- This plate is the moving table of a slide, and carries up to 2,000 N.
- Datum: the plane of the four bearing housings' tops, at the carriage's middle; x along the travel, z up.
- Housings: M6 threads at x ±27.5 and ±43.5, y ±47. The outer four take the load's own screws. Inner faces are 55 mm apart.
- End stops: 600 mm apart, for 500 mm of travel.
- Screw: 12 mm across, its axis at z -1.5.
- Nut, centred at x -21: 36 mm long and 16 across, with a flange 12 long, 28 wide and 17 high. It needs 0.2 mm of float upward and 0.08 along x.
- Nut holder, its top at z -0.5: M6 threads at x 0 and -43.5, y ±15; 4 mm dowels standing 5 mm up at x -9.75, y ±20.
- Housing and holder screws: M6 with low heads (DIN 7984), 10 mm across and 4 mm high.
- Thrust through the nut: 750 N in work and up to 3,000 N when the motor stalls against a stop, shared with the holder.
- Top face: z 16 at most.
- 600 a year.

The plate is itself the stop, so its length follows: 600 less 500 leaves 100 mm. It is 108 mm wide, milled from 6061-T6.

To keep the load low, the screw runs partly inside the plate, in a channel 17.5 mm wide that clears it by 0.9 mm above. With 10 mm of plate, 4.6 mm remains over the channel and 2.8 mm over the nut's pocket. The flange's part of that pocket is 12.08 mm long, which sets the end play, and its walls take their share of the thrust.

A land 0.5 mm high and 54.2 mm wide drops between the housings with 0.4 mm each side and centres the plate. The same land seats the nut holder.

The load screws go through plain 6.6 mm holes into the housings, so they clamp the plate and don't pull on threads in it. The housing and holder screws sit in counterbores 4.2 mm deep, below the load face. Four spare holes at x ±8 can take a clamp or a third pair of housings.

CAD program (FreeCAD, mm):

```python
"""Carriage plate. Top face at z = 0, which is 10 mm above the brief's datum.

AXIS_Z, CARRIAGE_TOP, CHANNEL_TOP and HOLDER_TOP are heights above the slide's foot, 39 mm below that datum."""

import math
import FreeCAD as App
import Part
from FreeCAD import Vector

WIDTH = 108
CARRIAGE_L = 100
AXIS_Z = 37.5
CARRIAGE_TOP = 49
HOLE_Y = 47  # load, housing and spare holes, 94 apart
LEAD_IN = 0.5
DRILL_POINT = 118
CLEAR = {3: 3.4, 4: 4.5, 5: 5.5, 6: 6.6}
SCREW_D = 12
TRACK_Y = 37
DOWEL_SLIP = 0.02
DOWEL_ROOM, REAM_STOCK = 1, 0.2
PLATE_T = 10
PLATE_LAND, LAND_PLAY = 0.5, 0.4  # a land centres the plate between the housings, whose pitch the tracks set
LOAD_X, SPARE_X = 43.5, 8
CARRIAGE_SCREW = 6
PLATE_CBORE, PLATE_CBORE_DEPTH = 11, 4.2
CHANNEL_W, CHANNEL_TOP = 17.5, 44.4  # the screw runs partly inside the plate
HOUSING_IN = 9.5
HOUSING_PITCH = 16
HOLDER_PITCH = 43.5
HOLDER_HOLE_Y = 15
HOLDER_DOWEL, HOLDER_DOWEL_L, HOLDER_DOWEL_AT = 4, 10, (12, 20)  # ISO 2338, off centre so that the holder fits one way only
NUT_L, NUT_SLEEVE_D = 3 * SCREW_D, 16  # eleven full turns, 540 mm2 of flank
NUT_FLANGE_L = 12
NUT_FLATS = 17
NUT_END_PLAY, NUT_FLOAT = 0.08, 0.2  # with the thread's backlash, the carriage stands within 0.1 of its place
POCKET_R = 2.5
POCKETS = [(NUT_FLANGE_L + NUT_END_PLAY, 34), (NUT_L + 6, NUT_SLEEVE_D + 1)]  # length and width, for the flange and for the sleeves
HOLDER_X = -HOLDER_PITCH / 2
NUT_X = 0.75  # from the middle of the holder
HOLDER_TOP = CARRIAGE_TOP - PLATE_T - PLATE_LAND
HOLDER_HOLES = [(a * HOLDER_PITCH / 2, b * HOLDER_HOLE_Y) for a, b in ((1, 1), (-1, 1), (-1, -1), (1, -1))]
HOLDER_DOWELS = [(HOLDER_DOWEL_AT[0], side * HOLDER_DOWEL_AT[1]) for side in (1, -1)]
LOAD_HOLES = [(a * LOAD_X, b * HOLE_Y) for a, b in ((1, 1), (-1, 1), (-1, -1), (1, -1))]
HOUSING_SCREWS = [(x - math.copysign(HOUSING_PITCH, x), y) for x, y in LOAD_HOLES]
SPARE_HOLES = [(math.copysign(SPARE_X, x), y) for x, y in LOAD_HOLES]
LAND_W = 2 * (TRACK_Y - HOUSING_IN - LAND_PLAY)


def tan(degrees):
    return math.tan(math.radians(degrees))


def point_length(d):
    """Length of a twist drill's point."""
    return d / 2 / tan(DRILL_POINT / 2)


def bore(*steps, mouth=0, point=False):
    """The room of a stepped hole going down from z = 0: steps of (diameter, depth), a chamfered mouth, a drill's point."""
    outline, top = [(0, 0)], 0
    for d, depth in steps:
        outline += [(d / 2 + mouth, 0), (d / 2, -mouth)] if mouth and not top else [(d / 2, -top)]
        outline.append((d / 2, -depth))
        top = depth
    outline.append((0, -top - point * point_length(steps[-1][0])))
    wire = Part.makePolygon([Vector(x, 0, z) for x, z in outline + outline[:1]])
    return Part.Face(wire).revolve(Vector(0, 0, 0), Vector(0, 0, 1), 360)


def dowel_hole(d, length):
    """Reamed for half a dowel, over a slightly deeper drilled hole."""
    reamed = length / 2 + DOWEL_ROOM
    return bore((d, reamed), (round(d) - REAM_STOCK, reamed + DOWEL_ROOM), mouth=LEAD_IN, point=True)


def facing(at, way):
    """A place whose z points out of the face at that point."""
    return App.Placement(Vector(*at), App.Rotation(Vector(0, 0, 1), Vector(*way)))


def block(length, width, height, x, z):
    """A box centred on (x, 0), standing on z."""
    return Part.makeBox(length, width, height, Vector(x - length / 2, -width / 2, z))


under = -PLATE_T - PLATE_LAND
plate = block(CARRIAGE_L, WIDTH, PLATE_T, 0, -PLATE_T)
plate = plate.fuse(block(CARRIAGE_L, LAND_W, -under, 0, under)).removeSplitter()

# The screw's channel and the upper half of the nut's pocket
plate = plate.cut(block(CARRIAGE_L, CHANNEL_W, CHANNEL_TOP - HOLDER_TOP, 0, under))
for length, width in POCKETS:
    pocket = block(length, width, AXIS_Z + NUT_FLATS / 2 + NUT_FLOAT - HOLDER_TOP, HOLDER_X + NUT_X, under)
    corners = [e for e in pocket.Edges if e.BoundBox.ZLength > 1]
    plate = plate.cut(pocket.makeFillet(POCKET_R, corners))

holes = []
# Load screws pass the plate into the M6 threads of the housings
for x, y in LOAD_HOLES:
    holes.append(Part.makeCylinder(CLEAR[CARRIAGE_SCREW] / 2, -under, Vector(x, y, under)))
# Housing screws, holder screws, and spare holes for a clamp or a third housing
for x, y in HOUSING_SCREWS + SPARE_HOLES + [(HOLDER_X + x, y) for x, y in HOLDER_HOLES]:
    holes.append(bore((PLATE_CBORE, PLATE_CBORE_DEPTH), (CLEAR[CARRIAGE_SCREW], -under)))
    holes[-1].translate(Vector(x, y, 0))
for x, y in HOLDER_DOWELS:
    place = facing((HOLDER_X + x, y, under), (0, 0, -1))
    holes.append(dowel_hole(HOLDER_DOWEL + DOWEL_SLIP, HOLDER_DOWEL_L).transformed(place.toMatrix()))
for hole in holes:
    plate = plate.cut(hole)

result = plate.removeSplitter()
Part.show(result)
```
